The body of a robot's gripper is two parallel plates, with the finger links turning between them. A block spaces the plates at the rear. At the front, 161 mm from the block's screws, this part must hold them at the same distance.

- Plate faces: 40 mm apart, square to the part's axis.
- Each plate has one 6.6 mm hole on that axis. Its M6 × 20 screw reaches 12 mm past the plate's inner face.
- The links' bosses are 39.6 mm long and must stay free.
- With the jaws closed, the links come within 17.6 mm of the axis.
- The part carries no lifting load, only the screws' clamping force of about 9 kN and knocks on the plates.
- Twenty a year, used outdoors.

Length is what matters here: the links have only 0.4 mm of play, and a short post would pinch them. Turning gives two square ends exactly 40 mm apart.

I use 6061-T6 bar at 18 mm diameter. Its radius of 9 mm leaves 8.6 mm to the closed links. Round the thread, 9 kN on 226 mm² is 40 MPa, which shortens the post by less than 0.02 mm.

Each end has an M6 hole 16 mm deep. The screws reach 12 mm in, two diameters of thread, and 8 mm of solid metal stays between the holes. Small chamfers keep the edges from marking the plates. The post stays unpainted, so no paint changes its length.

CAD program (build123d, mm):

```python
"""Gripper post."""

from build123d import *

LEAD_IN = 0.5
PALM_GAP = 20
ADD, CUT = Mode.ADD, Mode.SUBTRACT
CENTRE = [(0, 0)]


def across(axis, at):
    """The sketch plane square to an axis; its two coordinates are the other two axes, in order."""
    return {"x": Plane.YZ.offset(at), "y": Plane.XZ.offset(-at), "z": Plane.XY.offset(at)}[axis]


def pull(sketch, axis, length, mode):
    extrude(sketch, amount=length, dir=[float(axis == a) for a in "xyz"], mode=mode)


def rod(d, start, end, at=CENTRE, axis="z", mode=ADD):
    with BuildSketch(across(axis, start)) as circles:
        with Locations(*at):
            Circle(d / 2)
    pull(circles.sketch, axis, end - start, mode)


def holes(d, start, end, at=CENTRE, axis="z"):
    rod(d, start, end, at, axis, CUT)


def turn(profile, mode=ADD, on=Plane.XZ):
    """Revolves corners (diameter, z) about z; a corner's third number is its chamfer."""
    with BuildSketch(on) as half:
        Polygon(*[(c[0] / 2, c[1]) for c in profile], align=None)
        for d, z, size in (c for c in profile if len(c) == 3):
            chamfer(half.vertices().sort_by_distance((d / 2, z, 0))[0], size)
    revolve(half.sketch, Axis(on.origin, on.y_dir), mode=mode)


with BuildPart() as post:
    turn([(0, -PALM_GAP), (18, -PALM_GAP, LEAD_IN), (18, PALM_GAP, LEAD_IN), (0, PALM_GAP)])
    for s in (-1, 1):
        holes(6, s * PALM_GAP, s * (PALM_GAP - 16))

result = post.part
```
